The right side of our robot's cabin needs a smooth white panel with no screws in sight. Datum: the floor between the wheels, x right, y to the rear, z up.

Its outer face is at x 205, from z 243 to 921. In front a door ends at y -133, and the panel must hide the edge of a jamb whose face is at y -129 and which ends at x 201. From z 316 to 800 the jamb is cut back to x 190 for an arm of the door, which slides up and down at x 192 to 194, reaches back to y -1 and has screw heads out to x 196.4. The door's drive shaft, with a 16 mm pulley, ends at x 200, y 1, z 627. The rear panel begins at y 146 and covers whatever lies behind it. The frame has catches for 4.6 mm ball studs: at x 179, y -48.5, z 297 and 880, and at x 191, y 26, z 590. A stud's seat lies 3 mm outside its catch. A flange at y 142 has M4 threads at x 194, z 297, 540 and 880. Two sensors, 14 mm across, look out at y -36 and -8, z 261.

People lean on it with 40 N. 2,000 a year.

The panel is a 3 mm ABS moulding, painted white, and it goes on sideways.

Three bosses on its back carry the ball studs. Two are 20 mm long and one is 8, because the catches lie at different depths. They are cored for the studs' 3.5 mm threads. Studs alone could be pulled off, so three tabs at the rear edge reach inward to the frame's flange and take M4 screws from behind. The rear panel then hides them. Round holes, 4.5 mm wide, would allow 0.5 mm either way over the 583 mm between the outer two. ABS shrinks by 0.4 to 0.7%, which is 0.9 mm either way, so some panels would not take their screws. So the holes at z 297 and 880 are upright slots, 4.5 x 6.5 mm, and each allows 1.25 mm either way; the middle one is round and sets the height.

In front the wall turns inward to x 196 as a lip, 1.5 to 1.9 mm thick, which covers the jamb's edge and, along the slot, stays 2 mm clear of the door's arm. Its outer corner is rounded by 3 mm, and its inner side leans by 4 degrees so that the mould can shut there.

A flat wall 678 mm high would give under a hand. Six level ribs, 4 mm high and 1.7 thick at the root, would stiffen it only by a third, and that is not enough. Even if the whole height shared a push of 40 N at the front edge and were held fast at the middle stud, 157 mm behind, the edge would move in by 40 x 157³ / (3 x 2,200 x 2,020) = 12 mm, and the door's arm runs 2 mm from the lip. So the back is flat, and a 3 mm aluminium sheet is stuck to it with elastic glue from y -123 to 135 and z 255 to 915, the glue no more than 1 mm thick so that the arm's screw heads pass 1.6 mm clear. The sheet is a piece of its own, which the program draws beside the moulding, and adds 1.4 kg. It has 12 mm openings for the bosses, a 24 mm one for the drive shaft's pulley, and a notch in its lower edge for the sensors, 50 mm wide and up to z 272. It makes the wall some 30 times as stiff. Even if the panel merely rests on the middle stud, is held by the tabs 117 mm further back, and only half its height shares the push, the edge then moves in by 40 x 157² x (157 + 117) / (3 x 70,000 x 742) = 1.7 mm, just short of the arm. The sensors get 15 mm holes.

CAD program (OpenSCAD, mm):

```openscad
// Right side shell

$fn = 96;

HALF_W = 205; HALF_D = 220; CORNER = 75;  // the plan
WALL = 3; SEAM = 1;
DRAFT = 1.2;  // walls and bosses
PARTING_DRAFT = 4;  // edges that a mould's parting follows along the pull
SONAR_PITCH = 28;
SONAR_D = 14;
SIDE_SONAR_Y = -22; SIDE_SONAR_Z = 261;
CABIN_Z = 243;
JAMB_Y = -129;
JAMB_LIP_X = 196; JAMB_LIP = 2;
SIDE_END = HALF_D - CORNER;  // seam of side and rear shells
CAP_Z = 922;
FRAME_X = 162;
POST_FLANGE_X = 191;
SIDE_SCREW_X = 194;
SIDE_SCREW_ZS = [297, 540, 880];
SIDE_TAB_H = 24;
SIDE_SLOT = 6.5;  // takes up the scatter of the shell's shrinkage
CATCH_OFF = 3;
WEB = 4;
CARRIER_OFF = 13;

UPPER_X = FRAME_X + WEB + CARRIER_OFF;
SIDES = [-1, 1];
CATCH_POINTS = [[UPPER_X, -48.5, 297], [UPPER_X, -48.5, 880], [POST_FLANGE_X, 26, 590]];
CATCH_SCREW = 3.5;
SCREW_HOLE = 4.5;
CORNER_R = 3;

inside = HALF_W - WALL;
front = JAMB_Y - JAMB_LIP;
top = CAP_Z - SEAM;
eps = 0.01;

module section() {
    rise = 0.15;
    slope = atan(rise / (HALF_W - JAMB_LIP_X));
    arc_x = HALF_W - CORNER_R;
    arc_y = front + rise - CORNER_R * tan(slope) + CORNER_R / cos(slope);
    steps = 24;
    polygon(concat(
        [[JAMB_LIP_X, front]],
        [for (i = [0:steps])
            let (a = (slope - 90) * (1 - i / steps))
            [arc_x + CORNER_R * cos(a), arc_y + CORNER_R * sin(a)]],
        [[HALF_W, SIDE_END],
         [inside, SIDE_END],
         [inside, JAMB_Y - 0.05],
         [JAMB_LIP_X, JAMB_Y - 0.05 - (inside - JAMB_LIP_X) * tan(PARTING_DRAFT)]]
    ));
}

// The boss's root lies 1 inside the wall.
module boss(height, screw) {
    rotate([0, 90, 0])
        cylinder(h = height + 1, r1 = screw, r2 = screw + (height + 1) * tan(DRAFT));
}

// Core for a thread-forming screw.
module bore(height, screw, bore_draft) {
    depth = height + 0.5;
    r = 0.4 * screw;
    translate([-eps, 0, 0])
        rotate([0, 90, 0])
            cylinder(h = depth + eps,
                     r1 = r + eps * tan(bore_draft),
                     r2 = r - depth * tan(bore_draft));
}

module tab() {
    less = 0.13;
    tip_x = SIDE_SCREW_X - 6;
    tip_h = SIDE_TAB_H - 40 * less;
    hull() {
        translate([inside, SIDE_END - WALL, -SIDE_TAB_H / 2])
            cube([1, WALL, SIDE_TAB_H]);
        translate([tip_x, SIDE_END - WALL + less, -tip_h / 2])
            cube([eps, WALL - 2 * less, tip_h]);
    }
}

// An upright slot through a tab; a round hole if its length is its width.
module screw_slot(length) {
    travel = (length - SCREW_HOLE) / 2;
    translate([SIDE_SCREW_X, SIDE_END + eps, 0])
        rotate([90, 0, 0])
            linear_extrude(height = WALL + 2 * eps)
                hull()
                    for (k = SIDES)
                        translate([0, k * travel])
                            circle(d = SCREW_HOLE);
}

module right_side_shell() {
    difference() {
        union() {
            translate([0, 0, CABIN_Z])
                linear_extrude(height = top - CABIN_Z)
                    section();
            for (p = CATCH_POINTS)
                translate([p[0] + CATCH_OFF, p[1], p[2]])
                    boss(inside - p[0] - CATCH_OFF, CATCH_SCREW);
            for (z = SIDE_SCREW_ZS)  // tabs
                translate([0, 0, z])
                    tab();
        }

        for (k = SIDES)
            translate([inside - eps, SIDE_SONAR_Y + k * SONAR_PITCH / 2, SIDE_SONAR_Z])
                rotate([0, 90, 0])
                    cylinder(h = WALL + 2 * eps, d = SONAR_D + 1);

        for (p = CATCH_POINTS)
            translate([p[0] + CATCH_OFF, p[1], p[2]])
                bore(inside - p[0] - CATCH_OFF, CATCH_SCREW, DRAFT / 2);

        // the middle screw sets its height; the others sit in upright slots
        for (i = [0:2])
            translate([0, 0, SIDE_SCREW_ZS[i]])
                screw_slot(i == 1 ? SCREW_HOLE : SIDE_SLOT);
    }
}

right_side_shell();
```
